Design the body of a lamp-charging tray, 1,500 a year, flammability class V-0. It lies on a wire mat within a fence 597 x 442 mm clear. From its centre, 33.7 mm collars stand at (±288.5, ±211).

Twelve lamps of up to 2.2 kg stand at x = ±65, ±195 and y = 0, ±130. Each base has a 21 mm recess, 8 mm deep, widened to 26 mm for the first 1.5 mm, round a 15 mm contact island. A 0.5 mm film covers the top.

From each lamp's centre, 2.4 mm contact pins press in at (0, 0) and (5, 0), and a 4 mm light pipe at (-52, -52). Three 1.6 mm boards, one a row, each span x = -255 to 225, and y = -59 to 9 from the row's line. They hang with their tops 18 mm below the tray's top, screwed at (-35, -12) from each lamp. Leave 4 mm under them, above a 1.5 mm closing plate. Expect 30 K of warming.

So many holes and fixings in one piece point to injection moulding, in V-0 polycarbonate with a 3 mm wall and 1 degree of draft. The body is 595 x 440 mm. Warming by 30 K lengthens it by about 1.2 mm, which the 1 mm of play on each side absorbs. Corner scallops of 33 mm radius clear the collars by 3 mm.

Top to boards, boards, 4.4 mm of free space and plate add up to the 25.5 mm height.

Each lamp gets a ring 20 mm across and 7 mm high on a 25 mm flange. It is 0.8 mm wider at its foot, so the recess centres as it drops. The pin holes run on into 4 mm bosses, which steady the pins sideways.

Ribs are 1.8 mm thick, to limit sink marks. Five cross ribs and twelve bosses are 15 mm deep; the bosses and four of these ribs set the boards' height. Two deeper ribs between the rows and twelve deep bosses stand on the closing plate, so the lamps' weight goes straight down.

CAD program (build123d, mm):

```python
"""Tray body."""

from math import radians, tan
from build123d import *

UP = (Align.CENTER, Align.CENTER, Align.MIN)
DOWN = (Align.CENTER, Align.CENTER, Align.MAX)
TRAY_L, TRAY_W, TRAY_H, WALL, DRAFT = 595, 440, 25.5, 3, 1
SCALLOP_R, CORNER_R, RIM_R = 33, 5, 4
CEILING = TRAY_H - WALL
DOCK_PITCH = 130
DOCK_XS, DOCK_YS = [k * DOCK_PITCH for k in (-1.5, -0.5, 0.5, 1.5)], [k * DOCK_PITCH for k in (-1, 0, 1)]
DOCKS = [(x, y) for y in DOCK_YS for x in DOCK_XS]
RING_FOOT, FOOT_H, RING_TOP, RING_MOUTH, RING_H, RING_LEAN = 25, 1.2, 20, 17, 7, 0.4
PIN_OFFSET = 5
PIN_D = 2.4
PIN_BOSS_D, PIN_BOSS_H = 6, 4  # each is pressed into a boss under the dock's floor
PINS = [(x + dx, y) for x, y in DOCKS for dx in (0, PIN_OFFSET)]
LED_OFFSET = -52
PIPE_D = 4
LEDS = [(x + LED_OFFSET, y + LED_OFFSET) for x, y in DOCKS]
RIB_T, RIB_H, RIB_ROOT, RIB_DRAFT, RIB_XS = 1.8, 15, 0.7, 0.6, (-240, -130, 0, 130, 240)  # ribs
BOSS_D, PILOT_D, BEAM_Y, BOSS_Y = 7.4, 3.1, 65, 205  # screw bosses
PLATE_T = 1.52
PLATE_SCREWS = [(i * x, j * y) for x, y in ((RIB_XS[-1], BEAM_Y), (RIB_XS[-1], BOSS_Y), (RIB_XS[-2], BOSS_Y)) for i in (-1, 1) for j in (-1, 1)]
BOARD_HOLES = [(x - 35, -12) for x in DOCK_XS]
BOARD_SCREWS = [(x, row + y) for row in DOCK_YS for x, y in BOARD_HOLES]


def tray_outline(inset=0, corner=CORNER_R):
    with BuildSketch() as outline:
        Rectangle(TRAY_L - 2 * inset, TRAY_W - 2 * inset)
        with GridLocations(TRAY_L, TRAY_W, 2, 2):
            Circle(SCALLOP_R + inset, mode=Mode.SUBTRACT)
        fillet(outline.vertices(), corner)
    return outline.sketch


def tray_ribs():
    """Under the top wall. The boards are screwed against the low ribs and bosses; the deep ones stand on the base plate."""
    deep, lean = CEILING - PLATE_T, tan(radians(RIB_DRAFT))
    with BuildPart() as ribs:
        with Locations((0, 0, CEILING)):
            Box(TRAY_L, TRAY_W + 2 * WALL, WALL, align=UP)
        with BuildSketch(Plane.XY.offset(CEILING)):
            with Locations([(x, 0) for x in RIB_XS]):
                Rectangle(RIB_T, TRAY_W)
        extrude(amount=-RIB_H, taper=RIB_DRAFT)
        with BuildSketch(Plane.XY.offset(CEILING)):
            with Locations((0, -BEAM_Y), (0, BEAM_Y)):
                Rectangle(2 * RIB_XS[-1], RIB_T)
        extrude(amount=-deep, taper=RIB_DRAFT)
        bosses = [(x, y, deep) for x, y in PLATE_SCREWS] + [(x, y, RIB_H) for x, y in BOARD_SCREWS]
        for x, y, high in bosses:
            with Locations((x, y, CEILING)):
                Cone(BOSS_D / 2 - high * lean, BOSS_D / 2, high, align=DOWN)
        roots = ribs.edges().filter_by(lambda e: abs(e.center().Z - CEILING) < 0.01)
        fillet([e for e in roots if abs(e.center().Y) < TRAY_W / 2 + 1 and abs(e.center().X) < TRAY_L / 2 - 1], RIB_ROOT)
        for x, y, high in bosses:
            with Locations((x, y, CEILING)):
                Cone(PILOT_D / 2, PILOT_D / 2 - high * lean, high, align=DOWN, mode=Mode.SUBTRACT)
    return ribs.part


def dock_ring():
    """An upright ring on a thin flange."""
    foot, outer, inner = RING_FOOT / 2, RING_TOP / 2, RING_MOUTH / 2
    with BuildPart() as ring:
        with BuildSketch(Plane.XZ) as section:
            Polygon((inner - RING_LEAN, 0), (foot, 0), (foot - RING_LEAN, FOOT_H), (outer + RING_LEAN, FOOT_H), (outer, RING_H), (inner, RING_H), align=None)
            fillet(section.vertices().filter_by_position(Axis.Y, FOOT_H, RING_H), 0.6)
        revolve(axis=Axis.Z)
    return ring.part


with BuildPart() as tray:
    extrude(tray_outline(), TRAY_H, taper=DRAFT)
    fillet(tray.edges().group_by(Axis.Z)[-1], RIM_R)
    with BuildPart(mode=Mode.SUBTRACT) as hollow:
        extrude(tray_outline(WALL, CORNER_R - WALL), CEILING, taper=DRAFT)
        fillet(hollow.edges().group_by(Axis.Z)[-1], RIM_R - WALL)
    add(tray_ribs() & hollow.part)
    with Locations([(x, y, TRAY_H) for x, y in DOCKS]):
        add(dock_ring())
    with Locations([(x, y, CEILING) for x, y in PINS]):
        Cone(PIN_BOSS_D / 2 - RING_LEAN, PIN_BOSS_D / 2, PIN_BOSS_H, align=DOWN)
    with Locations(PINS):
        Hole(PIN_D / 2)
    with Locations(LEDS):
        Hole(PIPE_D / 2)

result = tray.part
```
